Each rotor of a spraying drone turns on a short shaft that holds the motor's bell to its bearings and centres the propeller. Measure upwards from the lower face of the lower bearing.

- Bearings: 10 mm bore, at 0 to 6 mm and 16 to 22 mm, with a loose spacer between.
- Bell: aluminium, bore 10.00 mm, from 22 to 30 mm. It must not come loose.
- Propeller: sits on the bell at 30 mm, with a 12.1 mm centring hole, 15 mm deep. Its own screws carry the torque into the bell.
- Below, an M4 x 8 screw with a 1 mm washer, 12 mm across, must clamp the lower inner ring.
- Thrust is 65 N upwards, at up to 5,800 rpm.
- Fertiliser mist reaches it.
- 1,200 needed a year.

Thrust tries to lift the bell off, so the shaft has a head above it: 12 mm across and 2.5 mm high. Under thrust its underside bears on the bell at 65 / 34 = 2 MPa. The M4 screw's clamp passes through rings, spacer and bell to the same face: tightened to 1.2 N m it pulls with about 1.5 kN and adds up to 1,500 / 34 = 44 MPa. Aluminium 6061-T6 yields at about 276 MPa, so the bell bears both. The same head centres the propeller.

Bearings and bell need different fits on one axis. The journal is 10.005 mm up to 23 mm, and the next 6 mm is 10.03 mm, which presses into the bell. A groove takes up the last 1 mm under the head.

I turn it from 420 stainless with grinding stock, harden it to 48 HRC and grind the seats. The hardness resists fretting under the rings. Mist it resists only moderately, as chlorides in fertiliser pit 420, so the head and the lower end are greased when the motor is built, the lower end only once the M4 screw is tight, over screw and washer. That screw holds the shaft in its bearings against the thrust, so its thread is kept free of grease and set with medium thread lock.

The groove, 1 mm wide and 0.2 mm deep, is turned before hardening and gives the grinding wheel room to run out. In a plain corner the wheel would leave a radius of some 0.3 mm, which holds the head off the bell, whose bore has no chamfer.

The lower end stops 0.3 mm inside the bearing's face, so the washer clamps the ring and not the shaft. The M4 thread is 9 mm deep and the screw uses 6.7 mm of it.

CAD program (CadQuery, mm):

```python
"""Motor shaft. Pressed through the bell; its head centres the propeller and carries the thrust.

z = 0 lies 2 mm above the lower face of the lower bearing, from which the brief measures."""

import cadquery as cq

PITCH = {3: 0.5, 4: 0.7, 5: 0.8}
CORE_EXTRA = 1.5
LEAD_IN = 0.5
MOTOR_H = 28
PILOT_H = 2
BEARING_ID = 10
BEARING_W = 6
JOURNAL_D = BEARING_ID + 0.005
SPACER_L = 10
BEARING_TOP = -PILOT_H + 2 * BEARING_W + SPACER_L
PROP_PILOT_D = 12
PROP_PILOT_H = 2.5
SHAFT_PRESS, SHAFT_SHORT, END_THREAD = 0.03, 0.3, 9
RELIEF_W, RELIEF_DEPTH = 1, 0.2  # groove under the head, where the grinding wheel runs out


def half_section(points):
    """The (radius, z) outline of a round piece, to be revolved about Z."""
    return cq.Workplane("XZ").polyline(points).close()


def thread_hole(body, d, depth):
    """A blind tapped hole and its core drilling, from the workplane down."""
    return body.cboreHole(d - PITCH[d], d, depth, depth + CORE_EXTRA)


r, fit, low, top = JOURNAL_D / 2, (BEARING_ID + SHAFT_PRESS) / 2, SHAFT_SHORT - PILOT_H, MOTOR_H + PROP_PILOT_H
shaft = half_section([
    (0, low),
    (r - LEAD_IN, low),
    (r, low + LEAD_IN),
    (r, BEARING_TOP + 1),
    (fit, BEARING_TOP + 1),
    (fit, MOTOR_H - RELIEF_W),
    (fit - RELIEF_DEPTH, MOTOR_H - RELIEF_W),
    (fit - RELIEF_DEPTH, MOTOR_H),
    (PROP_PILOT_D / 2, MOTOR_H),
    (PROP_PILOT_D / 2, top - LEAD_IN),
    (PROP_PILOT_D / 2 - LEAD_IN, top),
    (0, top),
]).revolve(360, (0, 0, 0), (0, 1, 0))
shaft = thread_hole(shaft.faces("<Z").workplane(origin=(0, 0, low)), 4, END_THREAD)

result = shaft
```
